When the fan stops, or the owner lifts the bin out, dirt must not fall back through the bin's inlet. We want a simple valve there that the air opens by itself.

The inlet is a hole in a level part of the bin's floor, 11 mm from front to rear and 48 mm across, with corners of 2 mm. Taking the hole's front edge as zero, the bin's front wall is 6 mm ahead, and the level floor ends 17 mm behind. There is free height of about 30 mm above. Air comes up at 5 L/s and should be thrown toward the rear, where the filter is. With the inlet shut the fan can pull 800 Pa or more.

Hair, grit and now and then a damp crumb pass through. The yearly number is 200,000.

A flap of thin rubber needs no hinge and no spring. EPDM stays supple and stands damp dirt. A flat outline is cheapest cut from sheet on a steel-rule die.

It measures 19 x 54 mm, with 2 mm corners. It overlaps the hole by 3 mm at each side and 2.5 at the rear. At the front it runs on 5.5 mm, as the strip that is stuck down. The free edge is therefore at the rear, and the lifted flap turns the air toward the filter.

The sheet is 0.5 mm thick. The flap weighs about 0.6 g, or 0.006 N, while 800 Pa on the hole's 528 mm² gives 0.4 N to open it. What holds it back is mostly the rubber's own stiffness. With a modulus of about 4 MPa and a section of 54 x 0.5³ / 12 = 0.56 mm⁴, each 0.01 N over the hole lifts the free edge by about 1 mm. The bare stream of 9.5 m/s pushes with only about 0.03 N, which is good for 3 mm. So narrow a gap holds the air back, and the pressure under the flap rises until it stands 7 to 8 mm open, at roughly 150 Pa or 0.08 N. The fan has to carry that loss. When the air stops, the rubber springs back, and the flap's own weight and the dirt on it keep it shut.

The model, in CadQuery:

```python
"""Inlet flap. x is forward, and the hole's front edge is at x = 44; the flap lies on the bin's floor at z = 0."""

import cadquery as cq

THROAT_X = (33, 44)
THROAT_Y = 24

x0, x1 = THROAT_X[0] - 2.5, THROAT_X[1] + 5.5

result = (
    cq.Workplane("XY")
    .center((x0 + x1) / 2, 0)
    .rect(x1 - x0, 2 * (THROAT_Y + 3))
    .extrude(0.5)
    .edges("|Z")
    .fillet(2)
)
```
